- Carries the idler's axle in a small belt actuator, and slides on the base to tension the belt by up to 2 mm either way.
- Datum: the line through two M4 threads in the base, 8 mm to each side of the centreline; screws in them lock the slide.
- Axle: 8 mm seat, upright, 16.5 mm from the datum toward the motor and 2.9 mm off the centreline, to the right as one looks toward the motor.
- Two M3 screws come from the end block at ±16 mm, 4.5 mm above the base, and pull the holder away from the motor. The block's face is 9.5 mm from the datum; the screws end 4.7 mm past the datum, on the motor's side.
- Toward the motor the base is flat up to 25.5 mm from the datum; there a shallow recess begins, and in it the guide rail starts at 32.5 mm. The idler's underside is 13.8 mm above the base.
- Belt pull: up to 345 N, 21.3 mm above the base.
- 400 a year.

The pull acts high above the base, so the holder must resist tipping as well as sliding. I make it a flat block, 35 x 44 x 12 mm, milled from 6061-T6. It reaches forward under the idler, and the lock screws stand at its rear, where their lever is longest. The block tips about the edge of the recess: 345 x 21.3 / 25.5 = 288 N, or about 145 N on each. Friction holds 2 x 2.5 kN x 0.15 = 750 N against the 345.

The lock slots are 4.5 mm wide with 4 mm of travel. At both ends of that travel the block stays clear of the rail and of the end block.

The 12 mm thickness gives the axle a long reamed seat and still leaves 1.8 mm under the idler. In the rear face, two M3 threads 14 mm deep take the tension screws. They run outside the slots, so the full thread remains.

CAD program (build123d, mm):

```python
"""Narrow idler holder."""

import math
from functools import cache
from build123d import *

PITCH = {3: 0.5, 4: 0.7, 5: 0.8, 6: 1.0}
CLEAR = {3: 3.4, 4: 4.5, 5: 5.5, 6: 6.6}
POINT = 140  # drill point
LEAD = 0.5  # lead-in chamfer of fits
HTD3M = (3, 0.38, 0.8, ((0.35, 1.15), (0.88, 0.55), (1.05, 0)), 2.2, 1.28)


def pitch_radius(form, teeth):
    return form[0] * teeth / (2 * math.pi)


def pair(y, x=0):
    return [(x, -y), (x, y)]


def rect(x0, x1, y0, y1, r=0):
    return [(x0, y0, r), (x1, y0, r), (x1, y1, r), (x0, y1, r)]


N_BASE_T = 9
N_TEETH = 14
N_IDLER_TEETH = 20
N_PULLEY_R, N_IDLER_R = pitch_radius(HTD3M, N_TEETH), pitch_radius(HTD3M, N_IDLER_TEETH)
N_IDLER_Y = N_IDLER_R - N_PULLEY_R
N_HOLDER_FRONT, N_HOLDER_REAR, N_HOLDER_HALF, N_HOLDER_T = -12, 23, 22, 12
N_LOCK, N_LOCK_TRAVEL = pair(8, 16.5), 4  # middles of the two lock slots, and their travel
N_TENSION_Y = 16
N_TENSION_Z = 13.5
N_TENSION_THREAD = 14
N_AXLE_D = 8


def corners(points):
    """For each corner (u, v, radius): where its rounding starts, its middle and its end, and the radius, negative for a right turn."""
    out = []
    for i, p in enumerate(points):
        here, r = Vector(p[:2]), p[2] if len(p) > 2 else 0
        back, on = ((Vector(points[(i + k) % len(points)][:2]) - here).normalized() for k in (-1, 1))
        half = math.radians(back.get_angle(on)) / 2
        reach = r / math.tan(half)
        middle = here + (back + on).normalized() * (r / math.sin(half) - r) if r else here
        out.append((here + back * reach, middle, here + on * reach, math.copysign(r, on.cross(back).Z)))
    return out


def outline(points):
    """The face inside a polygon with rounded corners."""
    edges, turns = [], corners(points)
    for (start, middle, end, r), after in zip(turns, turns[1:] + turns[:1]):
        if r:
            edges.append(Edge.make_three_point_arc(start, middle, end))
        if (after[0] - end).length > 1e-5:
            edges.append(Edge.make_line(end, after[0]))
    face = Face(Wire(edges))
    return face if face.normal_at().Z > 0 else -face


def turned(points):
    """The solid of a half section (radius, z) about Z."""
    return Solid.revolve(Plane.XZ * outline(points), 360, Axis.Z)


def tip(d):
    return d / 2 / math.tan(math.radians(POINT / 2))


def drill_depth(size, thread):
    return thread + 2 * PITCH[size]


def tapped(size, thread):
    """A blind tapped hole at each current location."""
    core, deep = size - PITCH[size], drill_depth(size, thread)
    add(turned([(0, 0), (size / 2, 0), (size / 2, -thread), (core / 2, -thread), (core / 2, -deep), (0, -deep - tip(core))]), mode=Mode.SUBTRACT)


def bored(d, deep):
    """A reamed or bored seat with its lead-in."""
    add(turned([(0, 0), (d / 2 + LEAD, 0), (d / 2, -LEAD), (d / 2, -deep), (0, -deep)]), mode=Mode.SUBTRACT)


def facing(way, at):
    """The plane at that coordinate which looks along way. Its u and v are (y, z) across x, (x, z) across y and (x, y) across z; u is reversed on -x and +y, v on -z."""
    normal = Vector({"X": (1, 0, 0), "Y": (0, 1, 0), "Z": (0, 0, 1)}[way[1]])
    u = {"+X": (0, 1, 0), "-X": (0, -1, 0), "+Y": (-1, 0, 0)}.get(way, (1, 0, 0))
    return Plane(origin=normal * at, x_dir=u, z_dir=normal * int(way[0] + "1"))


N_TENSION = [(y, N_TENSION_Z) for _, y in pair(N_TENSION_Y)]
N_HOLDER_OUTLINE = rect(N_HOLDER_FRONT, N_HOLDER_REAR, -N_HOLDER_HALF, N_HOLDER_HALF, 1)


@cache
def make_narrow_idler_holder():
    """x = 0 is the axle; z = 0 slides on the base."""
    with BuildPart() as part:
        with BuildSketch():
            add(outline(N_HOLDER_OUTLINE))
            with Locations(*N_LOCK):
                SlotCenterToCenter(N_LOCK_TRAVEL, CLEAR[4], mode=Mode.SUBTRACT)
        extrude(amount=N_HOLDER_T)
        with Locations((0, N_IDLER_Y, N_HOLDER_T)):
            bored(N_AXLE_D, N_HOLDER_T)
        with Locations(facing("+X", N_HOLDER_REAR)), Locations(*[(y, z - N_BASE_T) for y, z in N_TENSION]):
            tapped(3, N_TENSION_THREAD)
    return part.part


result = make_narrow_idler_holder()
```
